Inside a robot's head, one part has to tie the face, the microphones and the turning neck together.

Datum: the neck's floor on the turning axis, z up, face toward -y.

- Neck: four M4 screws on a 38 mm circle, at 45° to the axes. Cables rise through an 18 mm bore in the middle.
- Up to z = 32 everything stands in a round tube of 71 mm inside diameter.
- Face: four bosses with M3 threads end at y = -28, at x ±30, z 132 and 172. Their screws go in from behind.
- Microphone board: stands on top at z = 252, held by two M3 screws from above at y ±13 on the centre line. Its socket hangs 2 mm below that level, from x = 15.5 to 24.5.
- The head weighs about 1.6 kg. A visitor may push the face backward with 66 N before the robot tips.
- Cables need a free way up behind the face. 150 a year.

Three faces have to be held: one level at the neck, one upright behind the face, one level on top. A C-shaped strip of 4.76 mm steel with two bends gives all three and leaves the back open for cables.

The foot is 40 mm wide. Its front corners then lie 34.4 mm from the axis, inside the tube's 35.5 mm. The upright widens to 74 mm only over the face bosses. Above them it narrows to 16 mm, so the microphone board's socket hangs free beside it.

The 66 N push at the bosses, about 150 mm up, bends the foot with 10 N m. In line with the front neck screws 31 mm of width is left, and the stress is about 85 MPa.

The top holes are tapped M3 in the plate. The holes near the bends are drilled after bending, because bending would pull them out of shape. Zinc plating finishes it.

CAD program (CadQuery, mm):

```python
"""Head bracket."""

import cadquery as cq

PLATE = 4.76
CLEAR = {3: 3.4, 4: 4.5, 5: 5.5, 6: 6.6, 8: 9}  # ISO 273 medium
FLANGE_CIRCLE = 38
SPINDLE_BORE = 18
NECK_FLOOR = 1268
BRACKET_Y, BRACKET_TOP, FACE_SCREWS_AT = -28, 1520, ((30, 1400), (-30, 1400), (30, 1440), (-30, 1440))
MICROPHONE_PITCH = 26
STANDING = (True, True, False)

top = BRACKET_TOP - NECK_FLOOR

# The bent strip; the inside radius is its thickness.
inside = (
    cq.Workplane("XY", origin=(0, BRACKET_Y + PLATE, PLATE))
    .box(76, 22 - BRACKET_Y - PLATE, top - 2 * PLATE, centered=(True, False, False))
    .edges("|X and <Y")
    .fillet(PLATE)
)
strip = (
    cq.Workplane("XY", origin=(0, BRACKET_Y, 0))
    .box(76, 22 - BRACKET_Y, top, centered=(True, False, False))
    .edges("|X and <Y")
    .fillet(2 * PLATE)
    .cut(inside)
)

face_z = (FACE_SCREWS_AT[0][1] + FACE_SCREWS_AT[-1][1]) / 2 - NECK_FLOOR
outline = (
    cq.Workplane("XY")
    .box(16, 80, top, centered=STANDING)
    .union(cq.Workplane("XY").box(40, 80, 150, centered=STANDING))
    .union(cq.Workplane("XY").box(74, 80, 56).edges("|Y").fillet(5).translate((0, 0, face_z)))
)

bracket = (
    strip.intersect(outline)
    .copyWorkplane(cq.Workplane("XY"))
    .pushPoints([(0, 0)])
    .circle(SPINDLE_BORE / 2)
    .cutBlind(PLATE)
    .polarArray(FLANGE_CIRCLE / 2, 45, 360, 4)
    .circle(CLEAR[4] / 2)
    .cutBlind(PLATE)
    .copyWorkplane(cq.Workplane("XZ", origin=(0, BRACKET_Y, 0)))
    .pushPoints([(x, z - NECK_FLOOR) for x, z in FACE_SCREWS_AT])
    .circle(CLEAR[3] / 2)
    .cutBlind(-PLATE)
    .copyWorkplane(cq.Workplane("XY", origin=(0, 0, top)))
    .pushPoints([(0, MICROPHONE_PITCH / 2), (0, -MICROPHONE_PITCH / 2)])
    .circle(3 / 2)
    .cutBlind(-PLATE)
)

result = bracket
```
